Five pegs in a row on the side of a granulator hold small loose items by a loop or hole while the machine is being cleaned, which makes 150 a year. Each is fixed in a 5 mm hole in an upright stainless plate 3.04 mm thick, at 24 mm pitch, and behind the plate there is only 1.9 mm of space before the cabinet's wall. They get wet and are wiped by hand, and a sleeve or hose that catches one may pull with 100 N at its tip.

What hangs on the peg should stay there, so it has a waist: a 6 mm neck between a 9 mm collar and a 9 mm head. A loop settles in the neck and has to climb 1.5 mm to slip off. The peg stands out only 13 mm, which keeps the lever short, and the head is rounded to 3.5 mm so that it doesn't snag a cloth or scratch a hand.

A 4.8 mm spigot fits the 5 mm hole and is 3 mm long, just under the plate's thickness. It is welded from behind, so the front stays clean and little stands out toward the wall. The collar covers the hole with 2 mm to spare all round and squares the peg up for welding.

At the spigot, the thinnest section, 100 N × 13 mm / 10.9 mm³ is 120 MPa, which 304 bar carries. The round shape is turned and parted off the bar, then tumbled.

CAD program (build123d, mm):

```python
"""Peg. Its spigot is welded from behind the plate."""

from build123d import *

PEG_SPIGOT = 4.8


def outline(points, plane=Plane.XZ):
    """A closed outline; a third number rounds that corner."""
    with BuildSketch() as sketch:
        Polygon(*[p[:2] for p in points], align=None)
        for p in points:
            if len(p) > 2:
                fillet(sketch.vertices().sort_by_distance((p[0], p[1], 0))[0], p[2])
    return plane * sketch.sketch


def turn(*points, base=0, mode=Mode.ADD):
    """Revolves a half section of (radius, z) about z; the station base becomes the piece's origin."""
    revolve(outline([(p[0], p[1] - base, *p[2:]) for p in points]), Axis.Z, mode=mode)


with BuildPart() as part:
    turn((0, -3), (PEG_SPIGOT / 2, -3), (PEG_SPIGOT / 2, 0), (4.5, 0), (4.5, 1.5), (3, 3), (3, 6.5), (4.5, 8.5), (4.5, 13, 3.5), (0, 13))

result = part.part
```
